Four small linear drives lie side by side in a prosthetic palm, and this part keeps them in their pockets and carries the controller board, 1.2 mm thick, on top. With x across the palm and z from the cuff, the drives are 15 mm wide and 36.5 mm long with edges rounded by 5.5 mm; their rear faces sit at z = 20 and x = -20.5, -5, 10.5 and 26, fanned by -1, 1.5, 4.5 and 6.5°. Level with their tops are four posts with M2 threads at (-12.75, 16.5), (18.25, 16.5), (-12.5, 60.2) and (22, 60.2), shared with the board. A 6 mm flat cable rises behind each drive; the palm takes the drives' pull, so only knocks and their 15 g each load the part, of which 40 a year are needed.

Since drives and posts end at one level, a flat plate does the job. It is 1.6 mm of PETG, printed solid and flat, and the board lies straight on it under the same four screws, through 2.4 mm holes.

The drives fan out, so the gaps between them widen toward the front. Three wedges, 8 mm long, reach 2.4 mm down into the grooves between the rounded edges and limit how far a drive can shift sideways. They taper from 4.8 to 2 mm and point upward on the printer, so nothing needs support.

At the rear the plate stops at z = 21, except for two tabs, 6.5 mm wide, that reach back to the rear posts. The flat cables come up between and beside these tabs. The outline's corners are rounded by 1.5 mm.

The model, in CadQuery:

```python
"""Actuator clamp. X runs across the palm and Y is the brief's z, from the cuff; Z = 0 lies on the drives' tops and Z points to the board.
The wedges point down here, and the part is turned over for printing."""

import math
import cadquery as cq

ACT_L = 36.5
BANK_Z = 20
BANK = {"Index": (-20.5, -1), "Middle": (-5, 1.5), "Ring": (10.5, 4.5), "Little": (26, 6.5)}  # x of the rear face, fan angle
CLAMP_T = 1.6
CLAMP_SCREWS = [(-12.75, 16.5), (18.25, 16.5), (-12.5, 60.2), (22, 60.2)]  # x and z
CLAMP_OUTLINE = [(-16, 13.3), (-9.5, 13.3), (-9.5, 21), (15, 21), (15, 13.3), (21.5, 13.3), (21.5, 21), (28.5, 21), (32.5, 55), (25.5, 63.5),
                 (-16, 63.5), (-23, 55), (-23, 21), (-16, 21)]


def spot(name, along):
    x, fan = BANK[name]
    angle = math.radians(fan)
    return x + along * math.sin(angle), BANK_Z + along * math.cos(angle)


part = (
    cq.Workplane("XY")
    .polyline(CLAMP_OUTLINE).close()
    .extrude(CLAMP_T)
    .edges("|Z").fillet(1.5)
)
part = part.cut(cq.Workplane("XY").pushPoints(CLAMP_SCREWS).circle(1.2).extrude(CLAMP_T))

for one, other in zip(BANK, list(BANK)[1:]):  # wedges that keep the drives apart
    (x1, z1), (x2, z2) = spot(one, ACT_L - 7), spot(other, ACT_L - 7)
    x, z = (x1 + x2) / 2, (z1 + z2) / 2
    wedge = (
        cq.Workplane("XZ", origin=(0, z, 0))
        .polyline([(x - 1, -2.4), (x + 1, -2.4), (x + 2.4, 0), (x - 2.4, 0)]).close()
        .extrude(4, both=True)
    )
    part = part.union(wedge)

result = part
```
